A racing quadcopter needs a lower clamp for its four arms that also carries the battery; 300 a year. From the plate's centre, with y along the craft, M3 screws come up from below at (±11.2, ±22.4) for the arms and at (0, ±14.2) for a central tie piece, and the arm roots lie on top beyond y = ±8.5. A 230 g battery is pulled against the underside on four rubber pads, 2 mm thick, which give up to 1 mm, by a 15 mm wide strap that crosses the top face at y = 0 and goes down past both sides. In a crash an arm may be pushed with 100 N up or down at its motor, 72 mm from its screw.

The battery lies where the screw heads are, so the heads decide the plate. A 3 mm cap head would stand proud of the 2 mm pads and dent the pack. I countersink all six holes to 5.6 mm; 5.5 mm heads then stand out only 0.35 mm and stay 1.65 mm short of the pads' faces.

The plate is 1.9 mm 7075-T6 sheet, routed underside up so that outline and countersinks come from one set-up. The countersink is 1.25 mm deep and leaves a 0.65 mm land.

Round ears of 4.7 mm radius surround the arm screws and give each arm an edge to bear on when it is pried. Between them the sides draw in to a straight waist 24.4 mm wide, longer than the strap's width, so the strap lies flat against the edge. Hollows of 14 mm radius at nose and tail remove metal between the ears.

The model, in build123d:

```python
"""Bottom plate."""

import math
from build123d import *

POST_X, POST_Y = 11.2, 22.4            # arm screws
KEY_Y = 14.2                           # the central tie piece's screws
CORNERS = [(1, -1), (-1, -1), (-1, 1), (1, 1)]  # front left, front right, rear right, rear left
M3_CLEAR = 3.1
PLATE_T = 1.9
BOTTOM_EAR_R, BOTTOM_WAIST, BOTTOM_BAY_R = 4.7, 12.2, 14
SINK_D = 5.6
POSTS = [(sx * POST_X, sy * POST_Y) for sx, sy in CORNERS]
KEYS = [(0, -KEY_Y), (0, KEY_Y)]


def belt(circles):
    """The face inside a belt led anticlockwise round circles (x, y, r); r < 0 is a hollow, r = 0 a corner."""
    runs = []
    for (x0, y0, r0), (x1, y1, r1) in zip(circles, circles[1:] + circles[:1]):
        way = math.atan2(y1 - y0, x1 - x0) - math.asin(max(-1, min(1, (r1 - r0) / math.hypot(x1 - x0, y1 - y0))))
        out = Vector(math.sin(way), -math.cos(way))
        leave, arrive = Vector(x0, y0) + out * r0, Vector(x1, y1) + out * r1
        runs.append((leave, arrive if (arrive - leave).length > 1e-4 else leave, way))
    edges = []
    for (x, y, r), (_, arrive, before), (leave, end, after) in zip(circles, runs[-1:] + runs, runs):
        if r:
            half = before + math.copysign((math.copysign(1, r) * (after - before)) % math.tau, r) / 2
            edges.append(Edge.make_three_point_arc(arrive, Vector(x + r * math.sin(half), y - r * math.cos(half)), leave))
        if (end - leave).length > 1e-4:
            edges.append(Edge.make_line(leave, end))
    return Face(Wire(edges))


def hollow(first, second, radius):
    """The hollow that touches two circles which follow each other on a belt."""
    a, b = Vector(*first[:2]), Vector(*second[:2])
    span, ra, rb = (b - a).length, first[2] + radius, second[2] + radius
    along, way = (ra ** 2 - rb ** 2 + span ** 2) / (2 * span), (b - a).normalized()
    centre = a + way * along + Vector(way.Y, -way.X) * math.sqrt(ra ** 2 - along ** 2)
    return centre.X, centre.Y, -radius


def run_out(circle, level, radius):
    """How far from a circle's centre a fillet meets a straight edge that lies level from that centre."""
    return math.sqrt((circle + radius) ** 2 - (level + radius) ** 2)


def both_sides(half):
    """A left-hand half outline, front to rear, with its mirror image."""
    return half + [(-x, y, r) for x, y, r in reversed(half) if abs(x) > 1e-6]


def both_ends(quarter):
    """A rear left quarter outline, with its mirror image in front."""
    return [(x, -y, r) for x, y, r in reversed(quarter) if abs(y) > 1e-6] + quarter


ear = (POST_X, POST_Y, BOTTOM_EAR_R)
flare = (BOTTOM_WAIST + 10, POST_Y - run_out(BOTTOM_EAR_R, BOTTOM_WAIST - POST_X, 10), -10)
bay = hollow(ear, (-POST_X, POST_Y, BOTTOM_EAR_R), BOTTOM_BAY_R)
with BuildPart() as plate:
    with BuildSketch():
        add(belt(both_sides(both_ends([flare, ear, bay]))))
    extrude(amount=PLATE_T)
    with Locations(-Plane.XY), Locations(*POSTS, *KEYS):
        CounterSinkHole(M3_CLEAR / 2, SINK_D / 2, counter_sink_angle=90)

result = plate.part
```
